Two upright plates carry a robot's nodding 2.1 kg screen head between them. One also holds the tilt motor, the other an angle sensor. Positions count from the tilt axis, depths from the plate's inner face.

- Foot: stands on a base 44 mm below the axis. The base has 4.5 mm holes 12 mm either side of the axis, 5 mm deep in.
- Bearing: 6804 (20 × 32 × 7 mm), fitted from outside, outer face at 10 mm.
- Motor, on the inner face: round pilot 28 mm across and 2 mm high, M4 threads at ±15 mm across and ±24 mm up.
- Sensor board, on the inner face: 3.2 mm holes 22 mm above and below the axis.
- A stop pin with an M6 screw, 40 mm above the axis, takes 75 N.
- Loads: 30 N sideways at the axis; 3 N m from the motor.
- 100 a year.

Bearing and motor must share one axis, or the shaft binds. So the 31.98 mm press seat and the 28 mm pilot bore are machined in one set-up, from solid 6061. The step between them is the bearing's shoulder.

That stack gives the thickness: 7 mm of bearing and 3 mm of shoulder make 10 mm. Strength follows easily, as 30 N × 44 mm at the foot is only about 2 MPa.

The plate is 44 mm wide, which leaves 6 mm beside the bearing, and ends 8 mm above the stop pin's middle. The foot has two M4 threads, 12 mm deep, in its edge.

Every plate gets both hole patterns, for motor and sensor. They are symmetrical about the axis, so one part serves left and right.

CAD program (OpenSCAD, mm):

```openscad
// Yoke cheek. Z runs outward along the tilt axis, Y up. The bearing's shoulder is bored in line with its seat, and centres the tilt motor's pilot.

$fn = 96;

YOKE_DROP = 50;
YOKE_T = 8;
YOKE_W = 44;
CHEEK_T = 10;
CHEEK_TOP = 48;
REBATE = 2;
CHEEK_SCREWS = [-12, 12];
ENCODER_SCREWS = [[0, 22], [0, -22]];
TILT_STOP_R = 40;
WORM_SCREWS = [for (x = [-15, 15], y = [-24, 24]) [x, y]];
WORM_PILOT = 28;
CHEEK_SEAT = 31.98;  // press fit for the 6804 bearing
PITCH = 0.7;         // M4
CLEAR = 4.5;         // M4

CHEEK_DROP = YOKE_DROP - YOKE_T + REBATE;
CORNER_R = 7;

outer = CHEEK_SEAT;
wide = 7;            // 6804 bearing
half = YOKE_W / 2;
eps = 0.01;

// Through holes in the cheek.
module holes(places, diameter) {
    for (p = places)
        translate([p[0], p[1], -eps])
            cylinder(d = diameter, h = CHEEK_T + 2 * eps);
}

// A blind hole from the origin along -Z.
module blind(diameter, depth) {
    translate([0, 0, -depth])
        cylinder(d = diameter, h = depth + eps);
}

// Blind thread, drilled three pitches deeper.
module tapped(size, depth) {
    blind(size, depth);
    blind(size - PITCH, depth + 3 * PITCH);
}

module outline() {
    hull() {
        translate([-half, -CHEEK_DROP])
            square([YOKE_W, CHEEK_DROP]);
        for (x = [-1, 1])
            translate([x * (half - CORNER_R), CHEEK_TOP - CORNER_R])
                circle(r = CORNER_R);
    }
}

// The motor's pilot, the bearing's seat and its lead-in chamfer.
module bore() {
    rotate_extrude()
        polygon([
            [0, -eps],
            [WORM_PILOT / 2, -eps],
            [WORM_PILOT / 2, CHEEK_T - wide],
            [outer / 2, CHEEK_T - wide],
            [outer / 2, CHEEK_T - 0.5],
            [(outer + 1) / 2 + eps, CHEEK_T + eps],
            [0, CHEEK_T + eps]
        ]);
}

difference() {
    linear_extrude(height = CHEEK_T)
        outline();
    bore();
    holes(WORM_SCREWS, CLEAR);
    holes(ENCODER_SCREWS, 3);
    holes([[0, TILT_STOP_R]], 6);
    for (x = CHEEK_SCREWS)
        translate([x, -CHEEK_DROP, CHEEK_T / 2])
            rotate([90, 0, 0])
                tapped(4, 12);
}
```
